- The bottom member of one side of a farm carrier's upper frame, which is lifted on and off as a whole. Datum: the front post's centre line.
- Four posts, 25.4 mm square, stand on its top at 0, 347, 747 and 1,147, with their centres 1.5 inboard of the rail's.
- It stands on a chassis rail with a flat top 25.4 wide. M6 studs, 40 long, rise from the rail at 87, 547 and 1,047.
- A body panel lies against its outer face, with M6 studs, 40 long, pointing inward at 147, 627 and 987.
- All studs have a 7.5 mm flange, 1 mm high, at their foot.
- Nuts can be reached only from above and from inside.
- Load: about 50 kg, tripled by bumps. Mud and spray. 200 a year.

Posts and rail are both 25.4 mm wide, so a square tube of that size sits flush on the rail, and the posts overhang it by only 1.5. It is S235 stock, sawn to 1,172.4 mm, which ends level with the outer faces of the first and last posts.

The studs go right through the tube, up from the rail and in from the panel, and their nuts sit on the far wall, where a spanner reaches. A 40 mm stud leaves 14.6 mm beyond the tube, plenty for a flange nut. The nuts therefore squeeze the hollow section, and this is why the wall is 3 mm: a thin one would cave in before the nut is tight.

The six cross holes are 8.5 mm through both walls. They swallow the studs' 7.5 mm flanges, so tube and panel meet face to face, and they leave some play for dropping the whole frame over six studs at once. Upright and level holes are at least 60 mm apart, so the studs never meet inside.

The model, in CadQuery:

```python
"""Sill tube. Its middle is the origin and x runs to the rear, so the front post's centre line is x = -573.5.
POST_X, FRAME_STUD_X and SILL_STUD_X count from the carrier's middle, 547 behind that post."""

import cadquery as cq

STUD_HOLE = {6: 8.5, 8: 10.5}
TUBE = 25.4
RAIL_WALL = 3
POST_X = (-547, -200, 200, 600)
FRAME_L, FRAME_MID = POST_X[-1] - POST_X[0] + TUBE, (POST_X[0] + POST_X[-1]) / 2
FRAME_STUD_X = (-460, 0, 500)
SILL_STUD_X = (-400, 80, 440)


def drill(plane, points, d):
    """Drills for both walls of the tube, square to a plane through its middle."""
    return cq.Workplane(plane).pushPoints(points).circle(d / 2).extrude(TUBE, both=True)


def square_tube(size, wall, length):
    """Centred on the origin, along x."""
    bore = size - 2 * wall
    inside = cq.Workplane("XY").box(length, bore, bore).edges("|X").fillet(0.5 * wall)
    return cq.Workplane("XY").box(length, size, size).edges("|X").fillet(1.5 * wall).cut(inside)


result = (
    square_tube(TUBE, RAIL_WALL, FRAME_L)
    .cut(drill("XY", [(x - FRAME_MID, 0) for x in FRAME_STUD_X], STUD_HOLE[6]))
    .cut(drill("XZ", [(x - FRAME_MID, 0) for x in SILL_STUD_X], STUD_HOLE[6]))
)
```
